- Upright on a crane's hoist that carries a finger, which pulls the first carrier of the hanging supply cables.
- Datum: axis of the level beam that carries it, a 40 mm square tube that ends at the mast's side.
- Finger: level, 705 above the datum, pointing away from the hoist. Its shank is Ø23.95, then steps down to an M16 thread with a nut on the hoist's side.
- Two flat cable rungs, 30 high, sit on one side, 480 and 130 above the datum.
- Load: an estimated 30 N along the girder, both ways, 130 out from the mast's axis; still to be tested.
- Room: cable saddles begin 81 from the axis; the cable track's arms pass 925 above the datum.
- Dusty, dry hall; 300 a year.

Strength is no issue here: 30 N on 705 mm bends a 40 × 3 square tube by only about 4 N/mm². The tube is chosen for the finger, which needs a firm hold at the top.

The two walls give it that. The outer one has a Ø24.25 hole for the shank, the inner one a Ø16.5 hole for the thread. The finger's shoulder rests against the inside of the second wall, and the nut clamps that wall alone. So the finger is held at two places 37 mm apart, and tightening can't crush the tube.

The tube is 765 long. It runs 30 past the finger's axis at the top, and at the bottom 10 past the beam's underside, which leaves a ledge for the weld.

It is sawn from S235 and drilled. Both ends stay open, so zinc drains when the welded arm is galvanised.

The part in build123d (millimetres):

```python
"""Tow mast."""

from build123d import *

TOP_H = 1190
TUBE_WALL = 3  # of the mast's square tube
TRACK = 40
HANGER_T = 10
TRACK_H = TOP_H - HANGER_T - TRACK / 2
TOW_DROP = 190
TOW = 40
TOW_H = 265
TOW_FINGER_D = 24
TOW_RISE = TRACK_H - TOW_DROP - TOW_H
WAYS = {"+x": ((1, 0, 0), (0, 1, 0)), "-x": ((-1, 0, 0), (0, -1, 0)), "+y": ((0, 1, 0), (-1, 0, 0)),
        "-y": ((0, -1, 0), (1, 0, 0)), "+z": ((0, 0, 1), (1, 0, 0)), "-z": ((0, 0, -1), (1, 0, 0))}
CUT = Mode.SUBTRACT


def at(x=0, y=0, z=0, way="+z", turn=0):
    """A place whose own z points that way; lying down, its own y points up."""
    z_dir, x_dir = WAYS[way]
    return Location(Plane((x, y, z), x_dir, z_dir)) * Rot(0, 0, turn)


def square_tube(size, wall, radius, plane=Plane.XY):
    with BuildSketch(plane) as sketch:
        RectangleRounded(size, size, radius)
        RectangleRounded(size - 2 * wall, size - 2 * wall, radius - wall, mode=CUT)
    return sketch.sketch


def drill(d, depth, *places):
    """Holes from the places, against their z. Tapped holes have the thread's major diameter."""
    with Locations(*places):
        Cylinder(d / 2, depth, align=(Align.CENTER, Align.CENTER, Align.MAX), mode=CUT)


def tow_mast_drillings():
    return [(16.5, at(TOW / 2, 0, TOW_RISE, "+x")), (TOW_FINGER_D + 0.25, at(-TOW / 2, 0, TOW_RISE, "-x"))]


with BuildPart() as part:
    extrude(square_tube(TOW, TUBE_WALL, 2 * TUBE_WALL, Plane.XY.offset(-30)), TOW_RISE + 60)
    for d, place in tow_mast_drillings():
        drill(d, TUBE_WALL, place)

result = part.part
```
